- A walkway bracket has a level arm, propped from below by a welded brace. This piece is the brace's lower chord.
- Datum: the front of the bracket's upright back plate, at the arm's underside.
- Two cheeks, 8 mm thick with outer faces 80 mm apart, rest on it. Their lower edges start 357.5 mm below the datum and rise outward at 22 degrees, ending 865 mm out.
- It is joined to both cheeks and to the back plate.
- With the walkway fully loaded it is pushed lengthwise with about 7.5 kN.
- Indoors, dusty. 40 a year.

A push of 7.5 kN asks for little steel, so a stock flat bar will do: 80 × 8 mm in S235, at 7,500 / 640 = 12 MPa. The bar is as wide as the cheeks stand, which leaves the outside flush. Between the cheeks only 64 mm is unsupported, eight times the thickness, so it won't buckle locally.

The length follows the slope: 865 / cos 22° = 933 mm. Both ends are sawn square. Against the upright back plate the square end touches with its upper edge and opens by 8 × sin 22° = 3 mm at the lower one. That wedge takes the weld, so a mitre would gain nothing. There are no holes, and sawing to length is the only cut before welding.

CAD program (OpenSCAD, mm):

```openscad
// Brace flange.
//
// The origin is the middle of the upper edge at the back plate, 357.5 below the brief's datum.
// y runs outward up the slope. The bar is drawn upside down: the cheeks rest on the face at z = 0.

$fn = 96;

COLUMN_REAR = 370;
BRACKET_PLATE = [200, 580, 15];
BRACE_TIP = 1250;
BRACE_ANGLE = 22;
BRACE_W = 80;
BRACE_T = 8;
ARM_ROOT = COLUMN_REAR + BRACKET_PLATE[2];
BRACE_RUN = BRACE_TIP - ARM_ROOT;

length = BRACE_RUN / cos(BRACE_ANGLE);

translate([-BRACE_W / 2, 0, 0])
    cube([BRACE_W, length, BRACE_T]);
```
